Two runners keep our drone upright on grass. Design one; the yearly need is 4,000.

Each runner passes through the feet of two legs, 142 mm apart between centres. A foot is 10 mm wide along the runner, with an 8.2 mm bore whose axis is 6 mm above the ground. A horizontal 2.5 mm spring pin crosses each foot at its centre and must hold the runner against sliding and turning. Rubber caps, 12 mm across, close the runner's ends and stand on the ground as the feet do.

Measure from the point midway between the legs. The centre of mass lies 48 mm ahead of it loaded and 63 mm ahead empty, up to 200 mm above the ground. The drone must not tip on a 20° slope.

In the worst landing its whole weight, 20 N, comes up on one end of one runner. Wet grass and grit are normal.

Tipping sets the length. On a 20° slope the runner must reach 63 + 200 × tan 20° = 136 mm ahead of the midpoint. A 350 mm tube reaches 175 mm both ways, so it has no front or back.

The bores ask for 8 mm outside. With a 0.5 mm wall the section modulus is 20.8 mm³. An end stands 99 mm beyond the foot's face, so 20 N gives 20 × 99 / 20.8 = 95 MPa. 6061-T6 yields at about 2.5 times that. A harder landing on one end bends the tube.

It is cut from stock tube, drilled and anodised against wet grass. The two 2.5 mm cross holes are 104 mm from the ends. They run horizontally, so they lie in the sides of the tube, where upward bending stresses it least.

CAD program (OpenSCAD, mm):

```openscad
// Skid: the runner, along z from one end, with x level across the drone. The point midway between the legs is at z = 175.

$fn = 96;

SIDES = [-1, 1];
LEG_PITCH = 142;
SKID_D = 8;
SKID_WALL = 0.5;
SKID_L = 350;
SKID_PIN_D = 2.5;
SKID_PIN_ZS = [for (s = SIDES) (SKID_L + s * LEG_PITCH) / 2];

eps = 0.01;

module sleeve(outer, bore, length) {
    difference() {
        cylinder(d = outer, h = length);
        translate([0, 0, -eps])
            cylinder(d = bore, h = length + 2 * eps);
    }
}

difference() {
    sleeve(SKID_D, SKID_D - 2 * SKID_WALL, SKID_L);
    for (z = SKID_PIN_ZS)
        translate([0, 0, z])
            rotate([0, 90, 0])
                cylinder(d = SKID_PIN_D, h = 2 * SKID_D, center = true);  // a spring pin fixes it in each foot
}
```
